Four of these grip the ribbed plastic screw cap of a sample tube while a robot turns it off and on. Each hangs from a steel jaw. Taking the jaw's underside as datum, the jaw offers a 5.0 mm hole, 11 mm deep, straight up. Caps are 17 to 22 mm across, and their top 10 mm is available for gripping. Neighbouring tubes can stand 42 mm higher than the lowest point of the grip, and the jaw must pass over them with about 8 mm to spare. Within the rack the part may be at most 9 mm across. It presses on the cap with up to 125 N, and turning adds 45 N sideways. Plain steel slips on these caps. The part is wiped with ethanol and exposed to UV. At four a machine, 800 are needed a year.

The tip is 42 mm below the jaw. That only equals the height of the taller neighbours, so the 8 mm of clearance is missed in full: jaws opened fully over a 57 mm tube would reach 27 mm out and touch the cap of a 120 mm tube in the next rack. A longer finger would use up the 5 mm by which lifted tubes clear the others. So the finger stays at 42 mm, and the control's designer is asked to limit the opening over the racks to 15 mm from the tube's axis, not 19 mm, and to turn the jaws so that they open straight across the racks before they come down. Askew, their corners would still reach 26.7 mm out. Set straight, the jaws reach 23 mm out, and the next rack's caps begin at 25 mm. Along the rack the jaws reach 13.5 mm and the next cap begins at 15 mm, so no jaw comes down over a neighbour. The fingers stand 8.5 mm to each side of the jaw's middle, so at 15 mm they still clear a 22 mm cap by 2.2 mm. The load acts about 37 mm down. Its resultant is 133 N, so the moment at the jaw is 4.9 N m. In the 5.03 mm shank that is about 390 MPa. 303 stainless would yield at roughly 240; 17-4PH stands over 700 and also resists ethanol.

To stop slipping, the lowest 12 mm carries 14 gear teeth of module 0.5, which enter the cap's ribs. They run all round, so the finger can be pressed in at any angle. The teeth are hobbed on the turned bar. Below them in diameter, a 5.7 mm neck 6 mm long lets the hob run out, since the tooth roots are at 5.75 mm.

The body stays at the bar's 8 mm, and its shoulder seats on the jaw. The shank is a press fit, 9 mm long with a lead-in, and stops 2 mm short of the hole's bottom.

The model, in CadQuery:

```python
"""Finger. z points up from the toothed tip at z = 0; the jaw's underside, the brief's datum, is at z = 42."""

from math import atan, cos, pi, radians, sin, sqrt, tan
import cadquery as cq

FINGER_TEETH = 14
FINGER_MODULE = 0.5
FINGER_BITE = 12
JAW_Z = (42, 76)
FINGER_D = FINGER_MODULE * (FINGER_TEETH + 2)


def turned(*profile):
    """Revolves the points (diameter, z) about z."""
    half = cq.Workplane("XZ").polyline([(d / 2, z) for d, z in profile]).close()
    return half.revolve(360, (0, 0, 0), (0, 1, 0))


def involute_gear(low, high, teeth, module):
    """20 degrees, 0.1 of backlash."""
    pitch, angle = module * teeth / 2, radians(20)
    base = pitch * cos(angle)

    def flank(h, s):
        r = pitch + module * h
        roll = sqrt(max(r / base, 1) ** 2 - 1)
        turn = s * ((pi / 2 - 0.1 / module) / teeth + tan(angle) - angle - roll + atan(roll))
        return r * cos(turn), r * sin(turn)

    plane = cq.Workplane("XY", origin=(0, 0, low))
    tooth = (
        plane.moveTo(*flank(-1.3, 1))
        .threePointArc(flank(-0.3, 1), flank(1, 1))
        .lineTo(*flank(1, -1))
        .threePointArc(flank(-0.3, -1), flank(-1.3, -1))
        .close()
        .extrude(high - low)
        .val()
    )
    ring = cq.Workplane("XY").polarArray(0, 0, 360, teeth).eachpoint(lambda loc: tooth.moved(loc))
    return plane.circle(pitch - 1.25 * module).extrude(high - low).union(ring)


relief = FINGER_BITE + 6
# its teeth go between the ribs of a cap
finger = involute_gear(0, FINGER_BITE, FINGER_TEETH, FINGER_MODULE).union(
    turned(
        (0, FINGER_BITE),
        (5.7, FINGER_BITE),
        (5.7, relief),
        (FINGER_D, relief),
        (FINGER_D, JAW_Z[0]),
        (5.03, JAW_Z[0]),
        (5.03, JAW_Z[0] + 8.5),
        (4.5, JAW_Z[0] + 9),
        (0, JAW_Z[0] + 9),
    )
)

result = finger
```
